- Cools the speed controllers of a drone: 27 W in a loaded hover, with the plate above at most 35 K over the air.
- Origin at the middle of its top face, in mm; y aft, z up.
- Lies against a flat aluminium plate above it, in a 102 x 52 mm window of a 2 mm plastic floor.
- A blower stands behind it from y 26. Its outlet, x -18 to 23.5 and z -1 to -9, blows forward at about 5 m/s.
- Two payload arms, 18 mm wide, pass below the front edge. At y -25 they lie between x 24 and 50 on each side, as near as z -7, and fall away at 25° toward the rear corners.
- Open to rain and dust, up to 45 °C.
- 300 a year.

Air comes from behind in a straight line, so straight fins along y suit it, and a constant section can be extruded. 6063-T6 extrudes well into thin fins and conducts heat well. Each piece is then only a sawn length, which suits 300 a year better than milling 24 deep slots.

The base is 100 x 50 mm and 1.6 mm thick, so it stays within the plastic floor. It is bonded to the plate, so no screws interrupt the fins. It carries 25 fins, 1.2 mm thick at 4 mm pitch. They all reach 11 mm deep, 2 mm lower than the outlets of the two blowers behind them.

That gives about 0.025 m², but one blower can't sweep it. Alone in the middle, even with fins 14.8 mm deep in front of it, it would face only those from x -16 to 20, with about 0.011 m². At 5 m/s, gaps of 2.8 mm give about 55 W/m²K, so 27 W would need 27 / (0.011 x 55) = 45 K. The blower's 1.7 l/s would also warm by 14 K on their way, 7 K on average, which makes 52 K. The outer fins would hang in nearly still air and take off only a few kelvin, so one blower misses the 35 K by more than 10 K.

The sink is therefore drawn for two blowers of the same size, side by side at x -25.5 and 25.5, with 1 mm between them. About 0.020 m² then lies in the stream: 27 / (0.020 x 55) = 25 K, and 4 K for the warming air, make 29 K. That is still to be tested.

The second blower, with 18 g and 2.5 W, is asked of the plate's designer. The plate must reach 4 mm past both blowers at the sides and the rear. Its screws at x -53 and 53, y 31, would stand at the window's very edge, so they move out to x -57 and 57, and the plate becomes 124 mm wide there.

The floor's designer is asked for three things. Behind the sink the window runs on, 103 mm wide, to y 77. The two air outlets, 22 x 14 mm, lie where the blowers go; they move in front of the plate, to x -54 and 54, y -55, with their long sides along y. Toward its rear corners the floor slopes up too soon: the plate's rim round the blowers would run 7 mm into the slope, so the floor must stay flat 8 mm further there.

A square front would run into the payload arms: the fins at x 24 hang 11 mm deep, where an arm passes at 7 mm. The front is therefore sawn at 45°, which leaves the bonded face whole. Anodising protects it from the rain.

The part in CadQuery (millimetres):

```python
"""Heat sink. Bonded under the heat plate, with 0.025 m2. Two blowers sweep 0.020 m2 of it, enough by calculation to keep it within 35 K at the speed controllers' 27 W in a loaded hover; one would not do. Its fins are open to the wind of forward flight."""

import math
import cadquery as cq

SINK, SINK_FIN, SINK_PITCH, SINK_DEPTH, SINK_RAKE = (100, 50, 1.6), 1.2, 4, 11, 45  # the fins reach below the blowers' outlets; their raked front clears the payload mount


def tan(angle):
    return math.tan(math.radians(angle))


# the base's top lies at z = 0, and the fins hang from it
sink = (
    cq.Workplane("XY")
    .rect(SINK[0], SINK[1])
    .extrude(-SINK[2])
    .rarray(SINK_PITCH, 1, SINK[0] // SINK_PITCH, 1)
    .rect(SINK_FIN, SINK[1])
    .extrude(-SINK_DEPTH)
)

front, deep = -SINK[1] / 2, SINK_DEPTH + 1
rake = (
    cq.Workplane("YZ")
    .polyline([(front, 0), (front, -deep), (front + deep * tan(SINK_RAKE), -deep)])
    .close()
    .extrude(SINK[0], both=True)
)

result = sink.cut(rake)
```
